- Rearmost bar of a towed ball picker. It ties the two roller cheeks together and carries the sensors that stop the robot when it reverses.
- Datum: mid-length, on the rear face. The cheeks are 6 mm plates, with inner faces 689 mm to each side; the bar fits between them.
- Contact edge: rail 19 mm wide and 1,200 mm long, five 4 mm rivets at 0, ±280 and ±560 mm; its lead enters at +585 mm through an 8 mm hole.
- Two sonars at ±646 mm: base 19 mm high, two M6 screws 50 mm apart, lead through an 8 mm hole at the centre.
- All three 3 mm leads run hidden to a hole in one cheek.
- Load: 400 N forward at mid-length; the drive is cut soon after contact.
- Rain and mud. 30 a year.

Hidden leads ask for a hollow bar, and the sensors ask for a flat 19 mm high. A 25 mm square tube with 3 mm corner radii has exactly that flat. Its 2 mm wall leaves 21 mm inside for three 3 mm leads.

I saw it square from S355 to 1,378 mm, the distance between the cheeks. All holes are in the rear face: five of 4.2 mm for the rivets, three of 8 mm for the leads, and four countersunk 9 mm holes for M6 rivet nuts, since no hand reaches inside to hold a nut.

400 N at mid-length gives 400 x 1.378 / 4 = 138 N m if the ends are free to turn. At the middle rivet hole that is about 130 MPa, well within S355. The bar would not stand the robot's full pull, so it relies on the contact edge cutting the drive.

CAD program (CadQuery, mm):

```python
"""Rear guard, drawn about the middle of its tube: x runs to the robot's right, and the rear face lies at y = -12.5."""

import cadquery as cq

RIVET_HOLE = 4.2
NUT_HOLE = 9
NUT_SINK = 10
TUBE_WALL = 2
BAR, BAR_WALL, BAR_R = 25, 2, 3
BEAM = 30  # square tube of the picker's frame, which sets where the cheeks stand
RUNNER_Y = 680
CHEEK_T = 6
EDGE_RIVETS = (-560, -280, 0, 280, 560)
EDGE_LEAD = 585
SONAR_Y = 646
SONAR_SCREWS = 50
LEAD_BUSH = 8


def sawn_tube(wide, high, wall, long, r):
    """A hollow section along x about its middle."""
    bore = cq.Workplane().box(long, wide - 2 * wall, high - 2 * wall).edges("|X").fillet(r - wall)
    return cq.Workplane().box(long, wide, high).edges("|X").fillet(r).cut(bore)


OUTSIDE = RUNNER_Y + BEAM / 2
SONAR_NUTS = [side * SONAR_Y + y for side in (-1, 1) for y in (-SONAR_SCREWS / 2, SONAR_SCREWS / 2)]
GUARD_LEADS = (-SONAR_Y, EDGE_LEAD, SONAR_Y)

back = cq.Workplane("XZ", origin=(0, -BAR / 2, 0))
guard = (
    sawn_tube(BAR, BAR, BAR_WALL, 2 * (OUTSIDE - CHEEK_T), r=BAR_R)
    .copyWorkplane(back)
    .pushPoints([(y, 0) for y in EDGE_RIVETS])
    .hole(RIVET_HOLE, BAR_WALL)
    .copyWorkplane(back)
    .pushPoints([(y, 0) for y in GUARD_LEADS])
    .hole(LEAD_BUSH, BAR_WALL)
    .copyWorkplane(back)
    .pushPoints([(y, 0) for y in SONAR_NUTS])
    .cskHole(NUT_HOLE, NUT_SINK, 90, TUBE_WALL)
)

result = guard
```
